A link with a rubber eye drives the lever of a ride height sensor. This part is the pivot between the two, fixed to the lever for good.

- Lever: steel sleeve, 4.2 mm bore, 4.5 mm long, 8 mm outside. Behind it is a 9 mm bore with 6.5 mm of depth free.
- Eye: rubber, 14.2 mm long overall, 6.3 mm free bore. It is pushed on by hand at assembly, must then stay on, and turns up to about 60° from mid travel.
- Force: 30 N at most, across the pivot, 6.1 mm from the sleeve's face.
- Friction: a dry eye drags with about 0.05 N m, half of what the whole sensor is allowed. Lubricant has to last without service.
- Salt spray and grit.
- 100,000 a year.

The eye needs a smooth journal, a head to hold it and somewhere to store grease. The journal is 6.5 mm across, so the rubber grips it by 0.2 mm, and 14.4 mm long, which leaves the eye 0.2 mm of end float.

Three grooves, 2.4 mm wide and 5.7 mm across, hold silicone grease. The eye turns on the lands between them, and the two end lands, each 2.4 mm wide, shut the grease in.

The head is 9.4 mm across, so the eye must stretch by half to pass it. Its top slopes from a 6 mm flat, smaller than the bore, which starts the eye by hand.

A 4 mm shank runs through the sleeve and is riveted over to a head 6.4 mm across. The link's pull bends it with 30 x 6.1/6.3 = 29 MPa. C10C steel is soft enough to head and rivet; the grooves are turned, and zinc plating resists the salt.

CAD program (CadQuery, mm):

```python
"""Lever stud."""

import cadquery as cq

END_H = 10.8
END_BORE_DEPTH = 6.7
SLEEVE_PROUD = 0.2
SLEEVE_L = END_H - END_BORE_DEPTH + 2 * SLEEVE_PROUD
EYE_W = 12
EYE_GAP = 0.1
LIP_H = 2.2
HEAD_D, HEAD_FLAT_D, HEAD_H, HEAD_RIM = 9.4, 6, 2.4, 0.8
JOURNAL_D = 6.5
JOURNAL_L = EYE_W + LIP_H + 2 * EYE_GAP
GREASE_D, GREASE_W, GREASE_PITCH = 5.7, 2.4, 3.6  # grooves that keep silicone grease; the end lands shut it in
GREASE_ZS = [JOURNAL_L / 2 + i * GREASE_PITCH for i in (-1, 0, 1)]
SHANK_D = 4
RIVET_HEAD_D = 6.4
RIVET_HEAD_H = 1.4


def groove(outside, root, width, middle):
    """The four corners of a groove in a rising half section."""
    return [(outside / 2, middle - width / 2), (root / 2, middle - width / 2), (root / 2, middle + width / 2), (outside / 2, middle + width / 2)]


def stud_profile(tail, grooves=GREASE_ZS):
    """Half section of a stud whose shoulder lies at z = 0; tail runs from the axis to the shoulder."""
    top = JOURNAL_L + HEAD_H
    journal = [(JOURNAL_D / 2, 0), *[corner for z in grooves for corner in groove(JOURNAL_D, GREASE_D, GREASE_W, z)], (JOURNAL_D / 2, JOURNAL_L)]
    return [*tail, *journal, (HEAD_D / 2, JOURNAL_L), (HEAD_D / 2, JOURNAL_L + HEAD_RIM), (HEAD_FLAT_D / 2, top), (0, top)]


def riveted_tail(grip):
    r, end = RIVET_HEAD_D / 2, -grip - RIVET_HEAD_H
    return [(0, end), (r - 0.6, end), (r, -grip - 0.4), (r, -grip), (SHANK_D / 2, -grip), (SHANK_D / 2, 0)]


profile = stud_profile(riveted_tail(SLEEVE_L))

result = cq.Workplane("XZ").polyline(profile).close().revolve(360, (0, 0, 0), (0, 1, 0))
```
